Each wheel of a small delivery robot slides up and down on two of these guides, which stand in 12.03 mm sockets, 24 mm deep, with a clearance hole for an M6 screw in the floor. Measured up from the socket's floor at ride height, two greased PTFE-lined bushes of 12 mm bore and 15 mm length begin at 55 and 110.5 mm, and a rubber stop ring has its top face at 130 mm; the guide rises 17 mm and sinks 7, where an 18 mm washer screwed to its top must meet that ring. In a hard knock one guide takes 270 N upward, 60 mm to its side, together with 215 N sideways at the floor, 99 mm below the socket's floor, in grit and mopping water; 800 are needed a year.

The bushes want a hard, smooth, round surface, which ground h6 shafting brings with it, so I buy 12 mm hardened bar and only cut, face and tap it. I order it hard-chromed, since bare shaft steel would rust in the mopping water and then wear the bushes' lining.

The worst bending is at the lower bush, whose middle is 161.5 mm above the floor: 270 × 60 + 215 × 161.5 = 51 N·m. On a 12 mm section, 170 mm³, that is 300 MPa, which the hardened skin bears.

The length follows from the stop: 130 mm to the ring and 7 mm of sinking make 137. Each end has an M6 thread 14 mm deep. It sits in the soft core, since the skin is too hard to tap, and leaves 3 mm of wall round it. The lower thread and its core hole end 17 mm up, inside the 24 mm socket, so the part that bends is solid. Both ends have a 0.5 mm chamfer, so that they enter bushes and socket without scraping them.

The part in build123d (millimetres):

```python
"""Guide rod."""

from build123d import *

PITCH = {3: 0.5, 4: 0.7, 5: 0.8, 6: 1, 8: 1.25}
LEAD_IN = 0.5
DROOP = 7
ROD_D, ROD_THREAD = 12, 14
AXLE_BLOCK_Z, AXLE_BLOCK_H, SOCKET_DEPTH = 93.5, 29.5, 24
AXLE_BLOCK_TOP = AXLE_BLOCK_Z + AXLE_BLOCK_H
GUIDE_Z, GUIDE_H = 148, 77
DROOP_T = 2
DROOP_FLOOR = 2
ARM_Z = GUIDE_Z + GUIDE_H
ROD_Z, ROD_TOP = AXLE_BLOCK_TOP - SOCKET_DEPTH, ARM_Z + DROOP_FLOOR + DROOP_T + DROOP
UP = (0, 0, 1)
DOWN = (0, 0, -1)
ON = (Align.CENTER, Align.CENTER, Align.MIN)
CUT = Mode.SUBTRACT


def facing(spot, way):
    return Plane(tuple(spot), z_dir=way).location


def drill(spots, d, depth, way=DOWN):
    with Locations(*[facing(spot, way) for spot in spots]):
        Cylinder(d / 2, depth, align=ON, mode=CUT)


def tap(spots, m, depth, way=DOWN):
    """A blind thread, its core hole three pitches deeper."""
    drill(spots, m, depth, way)
    drill(spots, m - PITCH[m], depth + 3 * PITCH[m], way)


d = ROD_D
length = ROD_TOP - ROD_Z
depth = ROD_THREAD
m = 6

with BuildPart() as part:
    Cylinder(d / 2, length, align=ON)
    chamfer(part.edges().filter_by(GeomType.CIRCLE), LEAD_IN)
    tap([(0, 0, length)], m, depth)
    tap([(0, 0, 0)], m, depth, UP)

result = part.part
```
